- Turns a scale's needle: one full turn for 26.7 mm of rack travel.
- Datum: the case's front face on the pinion's axis; forward is plus.
- Bearings: 3 mm holes in two 1.5 mm plates. The front plate lies from -0.6 to -2.1 mm, the rear one from -17.6 to -19.1 mm.
- Rack: module 0.5, 20° pressure angle, 0.8 mm thick. It may lie anywhere between -7.7 and -10.5 mm.
- Needle hub: from +0.9 to +3.9 mm, with a 1:10 taper bore narrowing to 2.5 mm at its front. It must stay put without a key and come off for service.
- Torque: almost nothing in weighing, 0.25 N m when a load is snatched off.
- Dry bearings, dusty kitchen air.
- Quantity: 50,000 a year.

The rack's tooth pitch is π × 0.5 = 1.571 mm, so 26.7 mm a turn means 17 teeth. I make teeth and arbor in one piece of free-cutting brass, C360, turned from both ends and then hobbed.

The toothed part is 5 mm long, from -11.6 to -6.6 mm, and covers the rack wherever it drifts. The shoulders beside it are 5 mm across, below the 7.25 mm tooth root, so the hob runs out freely. They leave 0.5 mm of total end play between the plates. The journals are 2.9 mm, 0.1 mm loose in their holes.

At the front the arbor tapers 1:10 to 2.51 mm, 0.01 mm over the hub's bore, so the hub grips when driven home and can be pulled off. At that thinnest section 0.25 N m gives 16 × 250/(π × 2.51³) = 80 MPa in shear.

The part in CadQuery (millimetres):

```python
"""Pinion."""

from math import acos, cos, pi, radians, sin, tan
import cadquery as cq

SKIN = 0.6
HUB_N = 0.9
HUB_H = 3
HUB_BORE = 2.5
HUB_TAPER = 0.1  # 1:10, self-holding
PLATE = 1.5
END_PLAY = 0.5
MODULE, TEETH, PRESSURE, BACKLASH, PINION_FACE = 0.5, 17, 20, 0.04, 5
JOURNAL = 2.9
ARBOR_COLLAR = 5
ARBOR_EDGE = 0.3
ARBOR_GRIP = 0.01  # the hub is driven up the taper until it is so tight: the needle stays set when the pan springs back on its stop
BRACKET_H = 17
PITCH_R = MODULE * TEETH / 2
RACK_N, FRAME_N = -SKIN - BRACKET_H / 2, -SKIN - BRACKET_H
ARBOR_TIP, ARBOR_END = HUB_BORE + ARBOR_GRIP, HUB_N + HUB_H
ARBOR_START = FRAME_N - PLATE - 0.5
ARBOR = [(JOURNAL, FRAME_N + END_PLAY / 2), (ARBOR_COLLAR, RACK_N - PINION_FACE / 2), (MODULE * (TEETH + 2), RACK_N + PINION_FACE / 2),
         (ARBOR_COLLAR, -SKIN - PLATE - END_PLAY / 2), (JOURNAL, ARBOR_END - (JOURNAL - ARBOR_TIP) / HUB_TAPER)]

# Origin on the pinion's axis, at the case's front face; +Z is forward
base, root, tip = PITCH_R * cos(radians(PRESSURE)), PITCH_R - 1.25 * MODULE, PITCH_R + MODULE
involute = lambda r: tan(acos(base / r)) - acos(base / r)
gap = lambda r: (pi * MODULE + BACKLASH) / 4 / PITCH_R + involute(max(r, base)) - involute(PITCH_R)
point = lambda r: (r * cos(gap(r)), r * sin(gap(r)))
flank = [point(base + (tip + 0.1 - base) * k / 5) for k in range(6)]
opposite = [(x, -y) for x, y in reversed(flank)]
tooth_gap = (
    cq.Workplane("XY", origin=(0, 0, RACK_N))
    .moveTo(*point(root))
    .lineTo(*flank[0])
    .spline(flank[1:], includeCurrent=True)
    .lineTo(*opposite[0])
    .spline(opposite[1:], includeCurrent=True)
    .lineTo(point(root)[0], -point(root)[1])
    .close()
    .extrude(PINION_FACE / 2, both=True)
    .solids()
)

profile = [(0, ARBOR_START)]
start = ARBOR_START
for d, end in ARBOR:
    profile += [(d / 2, start), (d / 2, end)]
    start = end
profile += [(ARBOR_TIP / 2, ARBOR_END), (0, ARBOR_END)]
pinion = (
    cq.Workplane("XZ")
    .polyline(profile)
    .close()
    .revolve(360, (0, 0), (0, 1))
    .faces("<Z")
    .edges()
    .chamfer(ARBOR_EDGE)
)
for k in range(TEETH):
    pinion = pinion.cut(tooth_gap.rotate((0, 0, 0), (0, 0, 1), (k + 0.5) * 360 / TEETH))

result = pinion
```
